Job: turn air pressure into a push on a gripper's lever. The piston runs in an acetal bore of 13 mm H9, at up to 7 bar and 5 to 90 °C.

Measured from the bore's floor, the bore is parallel up to 8.6 mm and then flares open. The floor has a relief 9 mm across, so a piston at rest sits on the ring outside it. At rest, the lever's pad touches the piston 8 mm from the floor. The pad is glass-filled nylon, rounded to a 4 mm radius, 9.3 mm wide, and stays within 0.3 mm of the bore's axis. The stroke is 3.4 mm and the thrust 93 N.

Sealing is by a catalogue lip seal, 13 × 8 × 2.55 mm, stretched on over the end that faces the air. It must never leave the parallel bore. Quantity: 4,500 a year.

With the floor and the pad 8 mm apart at rest, the piston is 8 mm long. What remains is where to put the seal. Its groove starts 1.2 mm behind the head and is 3 mm wide, so after 3.4 mm of stroke it ends at 7.6 mm, still 1 mm inside the parallel bore. The groove's floor is 8 mm across, to suit the seal, and the short head land makes it easy to stretch the seal on.

It is turned from 6061-T6 bar in one chucking, so lands and groove run true, then tumbled and hard anodised against the rubbing of pad and bore. Aluminium expands less than acetal, so the fit does not tighten in heat.

The lands are 12.85 mm across, 0.15 mm under the bore, and guide the piston on both sides of the seal. The rear face is plain and flat for the rounded pad. Both rims have 0.3 mm chamfers, which still leave the head a ring to rest on outside the relief.

The model, in CadQuery:

```python
"""Piston. Its head is at z = 0."""

import cadquery as cq

PISTON_D, PISTON_L, PISTON_EDGE, HEAD_LAND = 12.85, 8, 0.3, 1.2
SEAL_GROOVE_D, SEAL_GROOVE_W = 8, 3  # for a 13 x 8 x 2.55 pneumatic lip seal

seal_groove = (
    cq.Workplane("XY")
    .workplane(offset=HEAD_LAND)
    .circle(PISTON_D)
    .circle(SEAL_GROOVE_D / 2)
    .extrude(SEAL_GROOVE_W)
)

piston = (
    cq.Workplane("XY")
    .circle(PISTON_D / 2)
    .extrude(PISTON_L)
    .edges("%CIRCLE")
    .chamfer(PISTON_EDGE)
    .cut(seal_groove)
)

result = piston
```
